A guide robot's depth camera looks out through a dark window low on its front. This part holds the window and fills the visible frame round it. Datum: the frame's outer face, at the middle of its lower edge.

- Frame: clear opening 68 mm wide and 158 mm high, top corners R7. A ledge 3 mm behind the face has a slot of 145 x 49 mm, upright, centred 80 mm up.
- Window: 107 x 17 mm with round ends, 2 mm thick, centred at the same height and put in from outside.
- Camera: front 12 mm behind the face, lenses up to 44 mm above and below the window's middle. It sees 79 degrees upright and 63 across, and nothing may enter that view.
- It is seen from close by, indoors.
- The run is 200 a year, with no mould budget for it.

The view sets the shape. The window has to sit close to the camera, and whatever lies in front must open faster than 39.5 degrees, half the upright view. A dish does this: from 125 x 29 mm at its floor to 140 x 44 mm at the front, 6.5 mm further out. Its sides slope at 49 degrees.

On the dish's floor a rim 2 mm high surrounds a seat of 107.6 x 17.6 mm, so the window lies flush in it with 0.3 mm all round. An opening of 104 x 14 mm leaves a ledge 1.8 mm wide to bond the window on.

The front plate is 67.4 mm wide and 2.5 mm thick. It rests on the frame's ledge, 0.5 mm below its face. The dish's back, 144 x 48 mm, passes through the ledge's slot and ends 2 mm short of the camera.

Steps on both sides and a sloping dish would need a mould. At 200 a year I print it in PA12 powder and dye it grey.

The model, in FreeCAD:

```python
"""Camera surround."""

import math

import FreeCAD as App
import Part
from FreeCAD import Vector

WALL = 3
SEAM = 0.5
EYE_W, EYE_H, EYE_R, EYE_RIM, EYE_V = 82, 165, 14, 7, 80
EYE_DISH = (44, 140)
EYE_WINDOW = (17, 107)
EYE_DEPTH = 7


def arch(grow, z):
    """The outline of the surround: round corners at the top, square at the foot, where the frame is open."""
    x, y, r = EYE_W / 2 + grow, EYE_H + grow, EYE_R + grow
    m = r * (1 - math.sqrt(0.5))
    return Part.Wire([
        Part.LineSegment(Vector(-x, 0, z), Vector(x, 0, z)).toShape(),
        Part.LineSegment(Vector(x, 0, z), Vector(x, y - r, z)).toShape(),
        Part.Arc(Vector(x, y - r, z), Vector(x - m, y - m, z), Vector(x - r, y, z)).toShape(),
        Part.LineSegment(Vector(x - r, y, z), Vector(r - x, y, z)).toShape(),
        Part.Arc(Vector(r - x, y, z), Vector(m - x, y - m, z), Vector(-x, y - r, z)).toShape(),
        Part.LineSegment(Vector(-x, y - r, z), Vector(-x, 0, z)).toShape(),
    ])


def slot(size, grow, z):
    """An upright slot around the eye, size is (width, overall height)."""
    r = (size[0] + grow) / 2
    low = EYE_V - (size[1] - size[0]) / 2
    high = EYE_V + (size[1] - size[0]) / 2
    return Part.Wire([
        Part.LineSegment(Vector(r, low, z), Vector(r, high, z)).toShape(),
        Part.Arc(Vector(r, high, z), Vector(0, high + r, z), Vector(-r, high, z)).toShape(),
        Part.LineSegment(Vector(-r, high, z), Vector(-r, low, z)).toShape(),
        Part.Arc(Vector(-r, low, z), Vector(0, low - r, z), Vector(r, low, z)).toShape(),
    ])


surround = Part.Face(arch(-EYE_RIM - 0.3, -WALL)).extrude(Vector(0, 0, WALL - SEAM))

# the back of the dish, tapered by 35 degrees
taper = EYE_DEPTH * math.tan(math.radians(35))
back = Part.makeLoft(
    [slot(EYE_DISH, 4, -WALL), slot(EYE_DISH, 4 - 2 * taper, -EYE_DEPTH - 3)], True, True
)
surround = surround.fuse(back).removeSplitter()

dish = Part.makeLoft([slot(EYE_DISH, 0, -SEAM), slot(EYE_DISH, -15, -EYE_DEPTH)], True, True)
surround = surround.cut(dish)

# the rim around the window
rim = Part.Face(slot(EYE_WINDOW, 6, -EYE_DEPTH)).extrude(Vector(0, 0, 2))
surround = surround.fuse(rim).removeSplitter()

for grow, depth in ((0.6, 2), (-3, 6)):
    window = Part.Face(slot(EYE_WINDOW, grow, 2 - EYE_DEPTH)).extrude(Vector(0, 0, -depth))
    surround = surround.cut(window)

result = surround.removeSplitter()
Part.show(result)
```
